This plate joins a transport robot's base to the cargo cabinet above. Thirty a year; mm from its centre, y rearward.

- Supports below, M8: (±190, −130), (±180, 90), (±218, ±385).
- Cabinet posts above, M8: (±348, ±408), 500 N each.
- Door pins, 6 m6: (±349, ±300).
- Motors lift out through 300 × 220 at (0, −50); lid screws M5 at its corners.
- Connectors: 35 × 112 openings at (±290, 292), (−230, 292); M4 on 32 × 130.
- M5, cover brackets: (±330, ±467), (±310, ±487).
- M5, panel feet: (0/±280, −410), (0/±190, 445), (0/±220, 200).
- M5, cable clips: (−258, −340/−110/120), (117, 130), (−43, 130).
- Front camera recess: 190 wide at y −429, walls 30° from the front; M4 at (±60, −413), (±142, −438).
- Surrounding covers: 1.5 sheet, 730 × 1,044 outside, corners cut 55.

The cabinet's posts stand outside the supports, by 132 mm at the corners, so the plate must work as a cantilever there. At 500 N a corner that is 66 N m. A strip 120 mm wide and 6.35 mm thick, less the support's 9 mm screw hole, sees about 89 MPa, under half the yield of 5052-H32 (193 MPa, typical). At the support at (−218, 385) the connector opening beside it cuts the strip to 97 mm. The stress there is about 112 MPa, 58% of the yield, which still holds but is the plate's weakest corner.

The same thickness gives an M5 thread eight turns. Feet, brackets, lid and clips therefore screw straight into the plate, with no nuts to hold from below.

Everything lies in one plane, so the part is laser-cut flat, then tapped and reamed. The outline follows the covers 1.9 mm inside their faces, which leaves 0.4 mm to their sheet. The motor opening has 25 mm corner radii; these leave metal for the lid's screws at its corners. The door pins' holes are reamed to 5.97 mm, so that m6 pins stay tight in aluminium.

CAD program (FreeCAD, mm):

```python
"""Deck. The origin is on the floor under the plate's centre; the plate lies between z 328.65 and 335."""

from math import radians, sqrt, tan
import FreeCAD as App
import Part
from FreeCAD import Vector

T_COVER = 1.52
T_PANEL = 1.9
T_DECK = 6.35
HALF_W, HALF_L, CORNER = 365, 522, 55
BASE_TOP = 335
RECESS_HALF = 95
RECESS_BACK = 429
RECESS_ANGLE = 30
CAMERA_ALONG = 130
BRACKET_SCREW = (14, 25)
UPRIGHT = (40, 50)
PIVOT_UPRIGHT = (60, 50)
UPRIGHT_OUT = 210
UPRIGHT_Y = 130
POST_X = 218
POST_Y = 385
PIVOT_Y = 90
DECK_WINDOW = (300, 220)
DECK_WINDOW_Y = -50
SOCKET_Y = 292
SOCKET_CUT = (35, 112)
SOCKET_SCREW = (16, 65)
DATA_SOCKET_X = -230
CAB_FRONT = 425
CAB_REAR = 460
DOOR_PIN_Y = 300
DOOR_PIN_IN = 16
PROFILE = 30
FLOOR_RAIL_Y = (-365, -90, 200)
FLANGE_SCREW_X = (-220, 0, 220)
REAR_FOOT_X = (-190, 0, 190)
DUCT_X = 290
CLIP, CLIP_TAB = (40, 24, 10), 14  # cable saddles
LANE_X = -285
LANE_CLIP_Y = (-340, -110, 120)
POWER_CLIP = (90, 130)
SIGNAL_CLIP = (-70, 130)
CLEAR = {3: 3.4, 4: 4.5, 5: 5.5, 6: 6.6, 8: 9}
DOOR_PIN_SEAT = 5.97  # reamed under size, so that the m6 pins stay tight in aluminium
DECK_LOW = BASE_TOP - T_DECK
UPRIGHT_X, PIVOT_X = UPRIGHT_OUT - UPRIGHT[0] / 2, UPRIGHT_OUT - PIVOT_UPRIGHT[0] / 2
RAIL_X, RAIL_Y = HALF_W - T_PANEL - PROFILE / 2, CAB_FRONT - T_PANEL - PROFILE / 2
BOTH = (1, -1)
THROUGH = 1  # the cutters stand out this far above and below the plate


def frame(x, y, angle=0):
    return App.Placement(Vector(x, y, 0), App.Rotation(Vector(0, 0, 1), angle))


def each(frames, places):
    return [f.multVec(place) for f in frames for place in places]


CORNERS = [frame(sx * (HALF_W - CORNER / 2), sy * (HALF_L - CORNER / 2), 45 + 90 * k) for k, (sx, sy) in enumerate([(1, -1), (1, 1), (-1, 1), (-1, -1)])]
UPRIGHTS = [Vector(s * UPRIGHT_X, -UPRIGHT_Y) for s in BOTH]
PIVOT_UPRIGHTS = [Vector(s * PIVOT_X, PIVOT_Y) for s in BOTH]
FRONT_POSTS = [Vector(s * POST_X, -POST_Y) for s in BOTH]
REAR_POSTS = [Vector(s * POST_X, POST_Y) for s in BOTH]
DECK_SCREWS = UPRIGHTS + PIVOT_UPRIGHTS + FRONT_POSTS + REAR_POSTS
POWER, SIGNAL, DATA = DUCT_X, -DUCT_X, DATA_SOCKET_X
SOCKETS = [frame(x, SOCKET_Y) for x in (POWER, SIGNAL, DATA)]
SOCKET_SCREWS = [Vector(sx * SOCKET_SCREW[0], sy * SOCKET_SCREW[1]) for sx in BOTH for sy in BOTH]
LID_SCREWS = [Vector(sx * DECK_WINDOW[0] / 2, DECK_WINDOW_Y + sy * DECK_WINDOW[1] / 2) for sx in BOTH for sy in BOTH]
BRACKET_SCREWS = each(CORNERS, [Vector(s * BRACKET_SCREW[0], BRACKET_SCREW[1]) for s in BOTH])
RECESS_WALLS = [frame(s * RECESS_HALF, -RECESS_BACK, -s * RECESS_ANGLE) * frame(s * CAMERA_ALONG, 0) for s in BOTH]
HOUSING_SCREWS = [wall.multVec(Vector(-s * 85, 16)) for s, wall in zip(BOTH, RECESS_WALLS)] + [Vector(s * 60, 16 - RECESS_BACK) for s in BOTH]
CABINET_POSTS = [Vector(sx * RAIL_X, sy * RAIL_Y) for sy in (-1, 1) for sx in BOTH]
FRONT_FOOT_SCREWS = [Vector(x, 15 - CAB_FRONT) for x in (-280, 0, 280)]
REAR_FOOT_SCREWS = [Vector(x, CAB_REAR - 15) for x in REAR_FOOT_X]
PANEL_FOOT_SCREWS = [Vector(x, FLOOR_RAIL_Y[2]) for x in FLANGE_SCREW_X]
DOOR_PINS = [Vector(sx * (HALF_W - DOOR_PIN_IN), sy * DOOR_PIN_Y) for sx in BOTH for sy in BOTH]
DECK_CLIPS = [frame(x, y) for x, y in [*((LANE_X, y) for y in LANE_CLIP_Y), POWER_CLIP, SIGNAL_CLIP]]
CLIP_SCREW = [Vector((CLIP[0] + CLIP_TAB) / 2, 0)]


def octagon(inset):
    """The base's outline, so far inside the covers' faces."""
    w, l, c = HALF_W - inset, HALF_L - inset, CORNER - inset * (2 - sqrt(2))
    return [(w - c, -l), (w, c - l), (w, l - c), (w - c, l), (c - w, l), (-w, l - c), (-w, c - l), (c - w, -l)]


def holes(places, d):
    return [Part.makeCylinder(d / 2, T_DECK + 2 * THROUGH, Vector(p.x, p.y, DECK_LOW - THROUGH)) for p in places]


def window(x, y, size, r):
    corner = Vector(x - size[0] / 2, y - size[1] / 2, DECK_LOW - THROUGH)
    box = Part.makeBox(size[0], size[1], T_DECK + 2 * THROUGH, corner)
    return box.makeFillet(r, [e for e in box.Edges if e.BoundBox.ZLength > T_DECK])


def recess_plan(off):
    """The camera recess seen from above, its walls moved inward by off."""
    slope, face = tan(radians(RECESS_ANGLE)), T_COVER - HALF_L
    corner = RECESS_HALF + off * tan(radians(RECESS_ANGLE / 2))
    mouth = corner + (off - RECESS_BACK - face) / slope
    return [(-mouth, face), (mouth, face), (corner, off - RECESS_BACK), (-corner, off - RECESS_BACK)]


def prism(points, low, height):
    corners = [Vector(x, y, low) for x, y in points]
    return Part.Face(Part.makePolygon(corners + corners[:1])).extrude(Vector(0, 0, height))


deck = prism(octagon(T_PANEL), DECK_LOW, T_DECK)
deck = deck.cut(prism(recess_plan(0), DECK_LOW - THROUGH, T_DECK + 2 * THROUGH))

# service window, connectors' openings and fixing holes
cutters = [window(0, DECK_WINDOW_Y, DECK_WINDOW, 25)]
cutters += [window(socket.Base.x, socket.Base.y, SOCKET_CUT, 3) for socket in SOCKETS]
cutters += holes(DECK_SCREWS + CABINET_POSTS, CLEAR[8])
cutters += holes(DOOR_PINS, DOOR_PIN_SEAT)
cutters += holes(BRACKET_SCREWS + FRONT_FOOT_SCREWS + REAR_FOOT_SCREWS + PANEL_FOOT_SCREWS + LID_SCREWS + each(DECK_CLIPS, CLIP_SCREW), 5)
cutters += holes(HOUSING_SCREWS + each(SOCKETS, SOCKET_SCREWS), 4)
deck = deck.cut(cutters)

result = deck
Part.show(result)
```
